This is the moving conductor of one breaker pole. It carries 100 A, at no more than 3.5 A/mm², and presses a contact tip onto a fixed one. Take the pivot axis as origin, y toward the tip and z away from the fixed contact, in mm.

- Pivot: a 3 mm pin in a carrier that swings 32°. Links or spacers on the same pin leave 4.3 between them.
- Tip: 4 wide, 8 long, brazed on at z = −8.5, centred on y = 24.
- Spring: 6.2 outside, centred on y = −10, pushing forward with 34 N at z = −8.5 when closed.
- Crossbar: axis at y = −14, z = 3.5, with a flat 3 from that axis facing the arm. With the contacts open, the spring turns the arm 7.2° until its tail rests there.
- Braid of fine copper: welded to the end of the tail, at y = −21.

Design for 5,000 operations and 200,000 pieces a year.

One flat lever does the whole job, so the arm is blanked from 4 mm copper with no bends and then silver-plated. It fits between the links or spacers with 0.15 mm a side and turns on a 3.2 mm hole.

The spring acts 10 mm from the pivot and the tip 24 mm on the other side, so the tip gets 34 × 10 / 24 = 14 N. Two small ears, 6.6 mm apart, keep the 6.2 mm spring from walking along the edge.

The tail's front edge is placed to meet the crossbar's flat after 7.2° of turn. That gives the tip 24 × tan 7.2° = 3 mm of travel relative to the carrier, in hand for wear and play.

The spring seat and this edge leave the narrowest section that carries current: 7.2 × 4 = 29 mm², or 3.5 A/mm². Round the pivot hole the arm swells to a 5 mm radius on the side away from the fixed contact, and its other edge lies 7.3 mm from the pivot. That leaves 3.4 + 5.7 = 9.1 mm of copper beside the hole, so the hole does not become the neck.

The part in FreeCAD (millimetres):

```python
"""Contact arm. The pivot axis is at y = 12, z = 25.5 here, not at the origin; the axes point as in the brief."""

from math import acos, degrees
import FreeCAD as App
import Part
from FreeCAD import Vector

PAD = 10
STRAP_T = 3
TIP_Y, TIP_L, TIP_T = 36, 8, 2
CONTACT_Z = PAD + STRAP_T + TIP_T
ARM_T, ARM_END, SPRING_Y, SPRING_TOP = 4, -9, 2, 17
BAR = (-2, 29)  # side view points are (y, z)
ARM_PIN = (12, 25.5)
JOURNAL = 6
WIPE = -7.2


def turned(point, angle, about=(0, 0)):
    about = Vector(0, *about)
    return App.Rotation(Vector(1, 0, 0), angle).multVec(Vector(0, *point) - about) + about


def outline(*rounds):
    """The face inside a line drawn anticlockwise round (centre, radius) circles; a negative radius is a hollow."""
    rounds = [(Vector(0, *centre), r) for centre, r in rounds]
    runs = []
    for (a, ra), (b, rb) in zip(rounds, rounds[1:] + rounds[:1]):
        run = b - a
        out = turned((run.y, run.z), -degrees(acos((ra - rb) / run.Length))).normalize()
        runs.append((a + out * ra, b + out * rb, out))
    edges = []
    for (start, end, out), (onward, _, next_out), (centre, r) in zip(runs, runs[1:] + runs[:1], rounds[1:] + rounds[:1]):
        edges.append(Part.LineSegment(start, end).toShape())
        if (onward - end).Length > 1e-4:
            middle = centre + (out + next_out).normalize() * r
            edges.append(Part.Arc(end, middle, onward).toShape())
    return Part.Face(Part.Wire(edges))


def across(face, half, x=0):
    """Extrudes a side outline to both sides of x."""
    return face.translated(Vector(x - half, 0, 0)).extrude(Vector(2 * half, 0, 0))


sole, nose = CONTACT_Z + TIP_T, TIP_Y + TIP_L / 2
back = turned(BAR, -WIPE, ARM_PIN).z - JOURNAL / 2  # rests under the crossbar when open
arm = across(outline(((nose, sole + 1), 1), ((nose - 1, sole + 5.5), 2), ((23, 24.8), 4), (ARM_PIN, 5), ((3, back + 3), -3),
                     ((ARM_END + 1, back - 1), 1), ((ARM_END + 1, 17), 1), ((SPRING_Y - 4.1, 16.7), 0.7), ((SPRING_Y - 3.3, SPRING_TOP), 0),
                     ((SPRING_Y + 3.3, SPRING_TOP), 0), ((SPRING_Y + 4.1, 16.7), 0.7), ((21.5, 12.5), -8), ((TIP_Y - 5, sole + 4), 4)), ARM_T / 2)
arm = arm.cut(Part.makeCylinder(3.2 / 2, ARM_T + 2, Vector(-ARM_T / 2 - 1, *ARM_PIN), Vector(1, 0, 0)))

result = arm
Part.show(result)
```
